Keeps a hinged lid shut on a pool robot and opens with one finger, about 10 N. Distances in mm from the robot's centre (x across, y toward the lid's edge) and the floor (z).

1. Fixed side: a downward lip, inner face at y 42.5, outer face at y 45, lower edge at z 257.5. The latch holds behind it and must engage when the lid is simply pushed shut. The lid's hinge axis runs across the robot at y 148, z 92.
2. Lid side: seat facing down at z 239, with two holes for 2.9 mm screws at x ±18, y 106.
3. The finger reaches it through a window, x ±29, y 55 to 95, corner radius 6. The lid's rim beside the window comes down to z 256.7 at y 53 to 55.
4. A round duct, 69.6 across, stands on the robot's centre line; keep clear of it.
5. Chlorinated water and sun; opened weekly for years.
6. Yearly need: 80,000.

One springy piece can be foot, paddle and hook together, so I mould it in acetal, which stands repeated bending and needs no separate spring. Plain acetal turns brittle in sun, and chlorine slowly attacks its surface, so it must be a UV-stabilised copolymer. Bent samples in chlorinated water must still show which grade lasts.

It is a 2 mm strip. The foot is screwed to the lid, a riser 18 mm high goes up to the paddle, and from there a tongue runs on to the hook. Pressing the paddle tilts it about 6° at the top of the riser. The hook, 50 mm away, drops 50 × sin 6° = 5 mm, and it overlaps the lip by only 1.8 mm. If the riser alone bent, its surface would strain 1 × 0.105 / 18 = 0.6 %, which is low for acetal.

The paddle also swings forward, by 18 × sin 6° = 1.9 mm, so I leave 2.3 mm in front of it in the window. The hook's nose slopes, and ducks under the lip as the lid shuts. But the lid swings it in from above, so the nose must not reach too far. With its tip at y 34.5, 194.7 mm from the hinge's axis, it would reach the lip's outer face at z 92 + √(194.7² − 103²) = 257.2, only 0.3 mm under the edge. Moulding errors can use that up, and the nose then butts against the lip. So I end it at y 36, 193.8 mm from the axis: it arrives at z 92 + √(193.8² − 103²) = 256.2, 1.3 mm under the edge. The shorter nose slopes at 28° to its path instead of 21°, so the lid takes a firmer push, at least tan 28° / tan 21° = 1.4 times as much. A low ridge gives the finger a hold, and a round cut-out clears the duct.

The part in FreeCAD (millimetres):

```python
"""Lid latch."""

import math
import FreeCAD as App
import Part
from FreeCAD import Vector

RIB = 1.6
DRAFT = 0.6
ROOT_R = RIB / 2
SMALL_CLEAR = 3.2
LATCH_X = 29
LATCH_Y = (55, 95)
LATCH_SCREW = (18, 106)
LATCH_SEAT_Z = 239
LATCH_T, LATCH_ROOM = 2, 2.3  # the room before the paddle, which swings forward as it is pressed
LATCH_HOOK = ((42.25, 256.5, ROOT_R), (42.35, 259.3), (40.8, 259.3), (36, 250.2), (37.2, 250.2), (41, 254.5))  # the nose is so short that the lid swings its tip in 1.3 under the lip
LATCH_PATH = ((41, 255.5), (57.5, 255.5), (58.8, 262.5), (93, 256), (94.5, LATCH_SEAT_Z - LATCH_T / 2), (113, LATCH_SEAT_Z - LATCH_T / 2))
OUTLET_D = 64
DECK_TOP = 275


def outline(x, *corners):
    """A face across x through corners (y, z), or (y, z, radius) where they are rounded."""
    points, turns, edges = [Vector(x, c[0], c[1]) for c in corners], [], []
    for k, (corner, p) in enumerate(zip(corners, points)):
        if len(corner) == 2:
            turns.append((p,))
            continue
        back = (points[k - 1] - p).normalize()
        on = (points[(k + 1) % len(points)] - p).normalize()
        r, half = corner[2], back.getAngle(on) / 2
        middle = (back + on).normalize()
        turns.append((p + back * (r / math.tan(half)), p + middle * (r / math.sin(half) - r), p + on * (r / math.tan(half))))
    for turn, following in zip(turns, turns[1:] + turns[:1]):
        if len(turn) == 3:
            edges.append(Part.Arc(*turn).toShape())
        if (turn[-1] - following[0]).Length > 1e-6:
            edges.append(Part.LineSegment(turn[-1], following[0]).toShape())
    return Part.Face(Part.Wire(edges))


def inset(corners, by):
    """The corners of an anticlockwise outline, moved inward."""
    points, moved = [Vector(c[0], c[1], 0) for c in corners], []
    for k, p in enumerate(points):
        a = (p - points[k - 1]).normalize()
        b = (points[(k + 1) % len(points)] - p).normalize()
        q = p + Vector(-a.y - b.y, a.x + b.x, 0) * (by / (1 + a.dot(b)))
        moved.append((q.x, q.y))
    return moved


def drafted_block(half, y0, y1, r, z, height):
    """A block with rounded corners, its walls leaning inward by the draft."""
    lean = height * math.tan(math.radians(DRAFT))
    top = z + height
    long = outline(-(half - r), (y0, z), (y1, z), (y1 - lean, top), (y0 + lean, top)).extrude(Vector(2 * (half - r), 0, 0))
    section = [Vector(-half, y0 + r, z), Vector(half, y0 + r, z), Vector(half - lean, y0 + r, top), Vector(-half + lean, y0 + r, top)]
    wide = Part.Face(Part.makePolygon(section + section[:1])).extrude(Vector(0, y1 - y0 - 2 * r, 0))
    corners = []
    for x, y, turn in ((half - r, y1 - r, 0), (r - half, y1 - r, 90), (r - half, y0 + r, 180), (half - r, y0 + r, 270)):
        centre = Vector(x, y, z)
        corner = Part.makeCone(r, r - lean, height, centre, Vector(0, 0, 1), 90)
        corners.append(corner.rotated(centre, Vector(0, 0, 1), turn))
    return long.multiFuse([wide] + corners).removeSplitter()


def latch_face(by):
    """The latch's strip seen from the side, with the inside of each bend rounded: its top face, or its underside."""
    face = inset([(10, LATCH_PATH[0][1]), *LATCH_PATH[1:-1], (140, LATCH_PATH[-1][1]), (140, 300), (10, 300)], by)[:len(LATCH_PATH)]
    hollow = (1, 4) if by > 0 else (2, 3)
    return [(*corner, LATCH_T / 2) if k in hollow else corner for k, corner in enumerate(face)]


def make_lid_latch():
    """A paddle on a springy riser. Pressing it drops the hook from behind the fixed lip; the hook's nose ducks under the lip when the lid is shut."""
    half, tail = LATCH_X - 0.3, LATCH_PATH[-1][0]
    strip = outline(-half, *LATCH_HOOK, *latch_face(-LATCH_T / 2)[1:], *latch_face(LATCH_T / 2)[:0:-1])
    latch = strip.extrude(Vector(2 * half, 0, 0))
    ridge = outline(-18, (68, 260.5), (72, 260), (70.6, 263.6, 0.6), (69, 263.6, 0.6))
    latch = latch.fuse(ridge.extrude(Vector(36, 0, 0))).removeSplitter()

    bottom = LATCH_SEAT_Z - LATCH_T
    paddle = drafted_block(half, LATCH_Y[0] + LATCH_ROOM, LATCH_Y[1] - 0.2, 5.7, bottom, 30)
    tongue = drafted_block(22.5, 30, tail, 2, bottom, 30)
    latch = latch.common(paddle.fuse(tongue).removeSplitter()).removeSplitter()

    outlet_r = (OUTLET_D + 9) / 2
    latch = latch.cut(Part.makeCone(outlet_r - 30 * math.tan(math.radians(DRAFT)), outlet_r, 30, Vector(0, 0, DECK_TOP - 30)))
    for x in (-LATCH_SCREW[0], LATCH_SCREW[0]):
        latch = latch.cut(Part.makeCylinder(SMALL_CLEAR / 2, 3, Vector(x, LATCH_SCREW[1], LATCH_SEAT_Z - 3)))
    return latch.removeSplitter()


result = make_lid_latch()
Part.show(result)
```
